A small robot car turns its range sensor with a 9 g hobby servo, and this part holds that servo up on two posts. The pan axis is the datum. The servo's case is 22.2 x 11.8 mm, with its middle 5.2 mm to one side of the axis; its top must pass up through the part, while its flanges bear from below with 2 mm screws 27.8 mm apart. The posts, 6.4 mm across and tapped M3, stand 25.5 mm behind the axis, 20 mm apart about the case's middle.

The turning head passes 8.8 mm above the post tops at its lowest, so part and screw heads must stay below that. A poke of 8 N can hit the sensor 30.8 mm above the post tops. It works in dry classrooms, and 3,000 a year are needed.

Everything here lies in one plane, so a flat plate will do: 2.5 mm MDF, laser-cut, 45 x 39.5 mm and centred on the case rather than on the pan axis. An M3 pan head with a washer ends 5.4 mm above the posts, below the head's 8.8 mm.

The window is 22.7 x 12.3 mm, 0.5 mm over the case each way. The servo's screws get 2.2 mm holes and the posts' screws 3.2 mm.

The window sets the strength, and so the plate's width. The poke acts 29.5 mm above the plate's middle, which makes 236 N mm, and thin MDF is only sure of about 23 MPa. A plate 35 mm wide would keep two strips of 6.15 mm beside the window, and the screw holes would leave 7.9 mm of width in all, or 8.2 mm³: up to 29 MPa, a quarter too much. At 45 mm the strips are 11.15 mm wide, which leaves 17.9 mm beside the window and holes, or 18.6 mm³, and 13 MPa.

CAD program (build123d, mm):

```python
"""Servo plate. The origin lies on the pan axis."""

from build123d import *

SHEET = 2.5  # thickness of the MDF
M3_CLEAR = 3.2
M2_CLEAR = 2.2
SERVO_L = 22.2
SERVO_W = 11.8
SERVO_NEAR = 5.9
SERVO_MID = SERVO_NEAR - SERVO_L / 2
FLANGE_PITCH = 27.8
PAN_Y = -49
SERVO_POST_Y, SERVO_POST_PITCH = -23.5, 20
SERVO_POSTS = [(SERVO_MID + side * SERVO_POST_PITCH / 2, SERVO_POST_Y) for side in (-1, 1)]
PLATE_W, PLATE_FRONT, PLATE_BACK, WINDOW_PLAY = 45, -58, -18.5, 0.5  # the width lets the strips beside the window bear a poke at the sensor

with BuildPart() as plate:
    with BuildSketch():
        with Locations((SERVO_MID, (PLATE_FRONT + PLATE_BACK) / 2 - PAN_Y)):
            RectangleRounded(PLATE_W, PLATE_BACK - PLATE_FRONT, 1)
        with Locations((SERVO_MID, 0)):
            Rectangle(SERVO_L + WINDOW_PLAY, SERVO_W + WINDOW_PLAY, mode=Mode.SUBTRACT)  # SG90 window and screws
            with GridLocations(FLANGE_PITCH, 1, 2, 1):
                Circle(M2_CLEAR / 2, mode=Mode.SUBTRACT)
        with Locations(*[(x, y - PAN_Y) for x, y in SERVO_POSTS]):
            Circle(M3_CLEAR / 2, mode=Mode.SUBTRACT)
    extrude(amount=SHEET)

result = plate.part
```
